Below a robot's 4 mm deck, a lead screw must be carried and coupled to its worm gear motor. From the deck's underside down, on the screw's axis: a 12 x 32 x 10 ball bearing lies directly under the deck, which covers its outer ring, and the screw's end reaches to 22 mm. The motor's shaft enters that end from below. The motor has a 13 mm pilot 2 mm high and M4 threads at 26 mm to one side of the axis and 20 mm to the other, 42 mm apart. M5 screws come down through the deck at 35 mm to each side, 20 mm apart. The screw pushes up or down with up to 700 N. It sits inside the hull, out of the rain; 200 a year.

Bearing and motor must share one axis, because the motor's shaft sits rigidly in the screw. So I mill both seats into one block of 6061-T6 in one set-up: the 32 mm bearing seat from the top, with 0.02 mm of interference, and the 13 mm H7 pilot hole in a 2.5 mm wall at the bottom.

The height follows from what is inside: 22 mm of screw and 2 mm of pilot, with 1 mm left, makes 25. In plan it is 84 by 60 mm, which holds all screws.

Downward force goes from the bearing into a shoulder 10 mm deep, and through four M5 threads into the deck, 175 N each. Upward force presses the bearing against the deck itself, so no cover is needed. The motor's screws are sunk 6 mm into the top, so that the block lies flat.

CAD program (build123d, mm):

```python
"""Lift block. Hangs under the deck, which shuts its 6201 bearing in."""

from math import hypot
from build123d import *

SEAT_FIT = 0.02
LIFT_MOTOR = dict(box=(66, 56, 50), end=30, can=(48, 72), pitch=(46, 42), screw=4)
MOTOR_PILOT = 13
SCREW_BEARING = (12, 18.4, 32, 10)
LIFT_BLOCK = (84, 60, 25)
PILOT_WALL = 2.5
LIFT_BLOCK_SCREWS = [(x, y) for x in (-35, 35) for y in (-10, 10)]
ADD = Mode.ADD
CUT = Mode.SUBTRACT
FRONT = Plane.XZ
CENTRE = [(0, 0)]


def outline(points):
    """A sketch through corners (u, v) or (u, v, radius)."""
    if sum(a[0] * b[1] - b[0] * a[1] for a, b in zip(points, [*points[1:], points[0]])) < 0:
        points = points[::-1]
    with BuildSketch(mode=Mode.PRIVATE) as sketch:
        Polygon(*[p[:2] for p in points], align=None)
        for u, v, radius in (p for p in points if len(p) == 3):
            fillet(sketch.vertices().sort_by_distance((u, v, 0))[0], radius)
    return sketch.sketch


def oblong(width, height, radius=0, at=(0, 0)):
    with BuildSketch(mode=Mode.PRIVATE) as sketch:
        with Locations(at):
            if not radius:
                Rectangle(width, height)
            elif 2 * radius >= min(width, height):
                SlotOverall(max(width, height), min(width, height), rotation=90 * (height > width))
            else:
                RectangleRounded(width, height, radius)
    return sketch.sketch


def pad(sketch, start, end, on=Plane.XY, mode=ADD):
    extrude(on.offset(start) * sketch, amount=end - start, dir=on.z_dir, mode=mode)


def bosses(d, start, end, places=CENTRE, on=Plane.XY, mode=ADD):
    with BuildSketch(mode=Mode.PRIVATE) as sketch:
        with Locations(*places):
            Circle(d / 2)
    pad(sketch.sketch, start, end, on, mode)


def holes(d, start, end, places=CENTRE, on=Plane.XY):
    bosses(d, start, end, places, on, CUT)


PITCH = {3: 0.5, 4: 0.7, 5: 0.8, 6: 1, 8: 1.25}


def tapped(d, start, end, places=CENTRE, on=Plane.XY):
    """Blind threads, drilled three pitches deeper."""
    holes(d, start, end, places, on)
    holes(d - PITCH[d], start, end + 3 * PITCH[d] * (1 if end > start else -1), places, on)


def chamfered(profile):
    """Corners (r, z) of a profile whose points may carry a chamfer: (r, z, size)."""
    points = []
    for before, (r, z, *size), after in zip([profile[-1], *profile], profile, [*profile[1:], profile[0]]):
        toward = lambda p: tuple(a + (b - a) * size[0] / hypot(p[0] - r, p[1] - z) for a, b in zip((r, z), p))
        points += [toward(before), toward(after)] if size else [(r, z)]
    return points


def turned(profile, mode=ADD):
    revolve(FRONT * outline(chamfered(profile)), Axis.Z, mode=mode)


def motor_holes(box, end, pitch, **_):
    return [(end - box[0] / 2 + u * pitch[0] / 2, v * pitch[1] / 2) for u in (-1, 1) for v in (-1, 1)]


height, seat = LIFT_BLOCK[2], (SCREW_BEARING[2] - SEAT_FIT) / 2
with BuildPart() as mount:
    pad(oblong(*LIFT_BLOCK[:2], 6), -height, 0)
    turned([(0, 0), (seat + 0.5, 0), (seat, -0.5), (seat, -SCREW_BEARING[3]), (13, -SCREW_BEARING[3]), (13, PILOT_WALL - height), (0, PILOT_WALL - height)], CUT)
    holes(MOTOR_PILOT, -height, 0)  # H7, cut in one set-up with the seat
    holes(4.5, -height, 0, motor_holes(**LIFT_MOTOR))
    holes(8, -6, 0, motor_holes(**LIFT_MOTOR))
    tapped(5, 0, -11, LIFT_BLOCK_SCREWS)

result = mount.part
```
